Stacked sheets form the 54 mm stator core of a brushless servo motor with twelve tooth coils. Datum: the axis, with one tooth on +x.

- Rotor: ten poles, 41 mm across, up to 2,700 rpm, so the flux changes at 225 Hz.
- Torque: 8.4 N m peak over the whole stack.
- Housing: aluminium, bore 75 JS7, shrunk on from 160 °C. It loses about 0.06 mm of its grip when warm. A keyway 3.5 mm wide, 39.2 mm deep from the axis, lies at -39°; epoxy fills its play.
- Winding: 37 turns of 0.84 mm wire on each tooth, laid by a needle through the slot's mouth, over film 0.25 mm thick.
- End frames: three pegs of 2.3 mm at radius 34.2 mm, at 30°, 150° and 270°.
- 2,160,000 a year.

At 225 Hz, 0.5 mm M400-50A keeps the iron loss reasonable at a fair price, and 108 sheets make the stack. Over two million a year call for a progressive die.

The bore is 42 mm, for a 0.5 mm gap. Each tooth collects flux over 11 mm of bore in a body 5.5 mm wide, which works the steel hard but leaves the slot to copper. The ring behind the slots is at least 3.8 mm deep; it carries half a tooth's flux, for which 2.75 mm would match the tooth. The mouth is 2.2 mm wide for the needle.

Blanked to 75.1 mm, plus or minus 0.045 mm, the sheet has 0.1 mm of nominal grip, and 0.04 mm at the least in the largest bore. Because heat can take the least grip away, a key 3 mm wide stands out to 38.7 mm and carries the torque. The peg holes lie behind teeth, where the ring is deepest.

The model, in FreeCAD:

```python
"""Stator lamination."""

import math
import FreeCAD as App
import Part
from FreeCAD import Vector

SHEET = 0.5
STATOR_D, STATOR_BORE, SHRINK_FIT = 75, 42, 0.1
KEY_ANGLE = 66
KEY_W = 3
KEY_TOP = 38.7
KEY_R = 0.5
TEETH, FIRST_TOOTH = 12, 105
TOOTH_W, TIP_BACK, SLOT_BOTTOM, SLOT_MOUTH, SLOT_R = 5.5, 22.2, 32.6, 2.2, 0.5
PEG_R = 34.2
PEG_HOLE = 2.5
PEGS = 3

Z = Vector(0, 0, 1)


def polar(r, angle):
    return r * math.cos(math.radians(angle)), r * math.sin(math.radians(angle))


def turned(point, angle):
    v = App.Rotation(Z, angle).multVec(Vector(*point))
    return v.x, v.y


def lean(height, angle):
    return height * math.tan(math.radians(angle))


HALF_PITCH = 180 / TEETH
PEG_PLACES = [polar(PEG_R, 360 / TEETH + 360 / PEGS * k) for k in range(PEGS)]


def slot_wall(lip):
    """One side of a slot whose middle lies along +x: from the tooth's tip, lip from its side, to the slot's bottom."""
    side = TOOTH_W / 2
    return [turned(p, -HALF_PITCH) for p in ((TIP_BACK, side + lip), (TIP_BACK, side), (SLOT_BOTTOM, side), (SLOT_BOTTOM, lean(SLOT_BOTTOM, HALF_PITCH)))]


def both_sides(points):
    return [*points, *((x, -y) for x, y in reversed(points) if abs(y) > 1e-6)]


def slot_corners():
    """A slot with its mouth, which opens into the bore."""
    wall = slot_wall(lean(TIP_BACK, HALF_PITCH) - SLOT_MOUTH / 2 / math.cos(math.radians(HALF_PITCH)) - TOOTH_W / 2)
    return both_sides([(STATOR_BORE / 2 - 1, -SLOT_MOUTH / 2), *wall])


def upright_edges(shape):
    return [e for e in shape.Edges if e.BoundBox.ZLength > SHEET / 2]


corners = [Vector(x, y, 0) for x, y in slot_corners()]
slot = Part.Face(Part.makePolygon(corners + corners[:1])).extrude(Vector(0, 0, SHEET))
slot = slot.makeFillet(SLOT_R, [e for e in upright_edges(slot) if abs(e.CenterOfMass.y) > SLOT_MOUTH])

key = Part.makeBox(KEY_W, KEY_W, SHEET, Vector(KEY_TOP - KEY_W, -KEY_W / 2, 0))
key = key.makeFillet(KEY_R, upright_edges(key))
key = key.rotated(Vector(0, 0, 0), Z, KEY_ANGLE - FIRST_TOOTH)

sheet = Part.makeCylinder((STATOR_D + SHRINK_FIT) / 2, SHEET).fuse(key)
sheet = sheet.cut(Part.makeCylinder(STATOR_BORE / 2, SHEET))
for k in range(TEETH):
    sheet = sheet.cut(slot.rotated(Vector(0, 0, 0), Z, HALF_PITCH + 360 / TEETH * k))
for x, y in PEG_PLACES:
    sheet = sheet.cut(Part.makeCylinder(PEG_HOLE / 2, SHEET, Vector(x, y, 0)))

result = sheet.removeSplitter()
Part.show(result)
```
